Four corner posts tie the roof of a drone's battery cage to its floor. One design should serve all corners; that makes 200 a year.

Measure from the post's lower end. It stands on an 8 mm guide bar that lies on the 2 mm floor, and a 5.5 mm hole runs through both. The 2 mm roof rests on the upper end, 106 mm up, also with a 5.5 mm hole. At the front, a thin wall lies against the posts and has 4.5 mm holes at 23 and 75 mm. At the rear, cable clips with M4 screws sit at the same heights, on the outward side.

Room: the wall's inner face is 6 mm from the post's axis. In a hard landing each post is pulled with 120 N.

With the wall 6 mm from the axis, a 12 mm round just touches it, so I turn the post from 12 mm 6061 bar, 106 long. Both ends are tapped M5, 12 deep. An M5 x 20 from below passes 10 mm of floor and guide and holds in 10; an M5 x 12 from above does the same through the roof. The landing's 120 N is under 10 MPa on the screw.

Two M4 threads go right across at 23 and 75 mm. Because they run through, the same post serves front and rear, left and right, and one jig cuts them all. The lower end hole, with its drill point, stops at 15.2 mm, which leaves more than 5 mm of metal before the first cross thread. Unused cross threads at a rear corner do no harm.

The part in build123d (millimetres):

```python
"""Cage post."""

import math
from build123d import *

def tan(degrees):
    return math.tan(math.radians(degrees))


PITCH = {3: 0.5, 4: 0.7, 5: 0.8, 6: 1}
TAP_DRILL = {3: 2.5, 4: 3.3, 5: 4.2}
RUN_OUT, DRILL_ANGLE = 3, 140  # pitches drilled past a blind thread; the drills' point
LEAD_IN = 0.5
CAGE_Z = 300
CAGE_PLATE_T = 2
CAGE_H = 114
POST_D = 12
POST_THREAD = 12
WALL_SCREW_Z = 26
GUIDE = (15, 8)
CAGE_FLOOR_Z = CAGE_Z + CAGE_PLATE_T
ROOF_Z = CAGE_FLOOR_Z + CAGE_H
POST_Z = CAGE_FLOOR_Z + GUIDE[1]
CAGE_MIDDLE = CAGE_FLOOR_Z + CAGE_H / 2
UP, DOWN = (0, 0, 1), (0, 0, -1)
ON_FLOOR = (Align.CENTER, Align.CENTER, Align.MIN)


def rod(d, length, at, along, mode=Mode.ADD):
    with Locations(Plane(origin=at, z_dir=along)):
        Cylinder(d / 2, length, align=ON_FLOOR, mode=mode)


def bore(d, depth, at, along):
    rod(d, depth, at, along, Mode.SUBTRACT)


def tapped(size, depth, at, along):
    """A blind thread, with the tap drill's run-out and point."""
    drilled, r = depth + RUN_OUT * PITCH[size], TAP_DRILL[size] / 2
    bore(size, depth, at, along)
    bore(2 * r, drilled, at, along)
    with Locations(Plane(origin=Vector(at) + Vector(along) * drilled, z_dir=along)):
        Cone(r, 0, r / tan(DRILL_ANGLE / 2), align=ON_FLOOR, mode=Mode.SUBTRACT)


def post(d, length, size, depth):
    """A turned spacer along Z, tapped at both ends."""
    with BuildPart() as part:
        Cylinder(d / 2, length, align=ON_FLOOR)
        chamfer(part.edges().filter_by(GeomType.CIRCLE), LEAD_IN)
        tapped(size, depth, (0, 0, 0), UP)
        tapped(size, depth, (0, 0, length), DOWN)
    return part.part


with BuildPart() as part:
    add(post(POST_D, ROOF_Z - POST_Z, 5, POST_THREAD))
    for s in (1, -1):
        bore(4, POST_D, (0, POST_D / 2, CAGE_MIDDLE - POST_Z + s * WALL_SCREW_Z), (0, -1, 0))

result = part.part
```
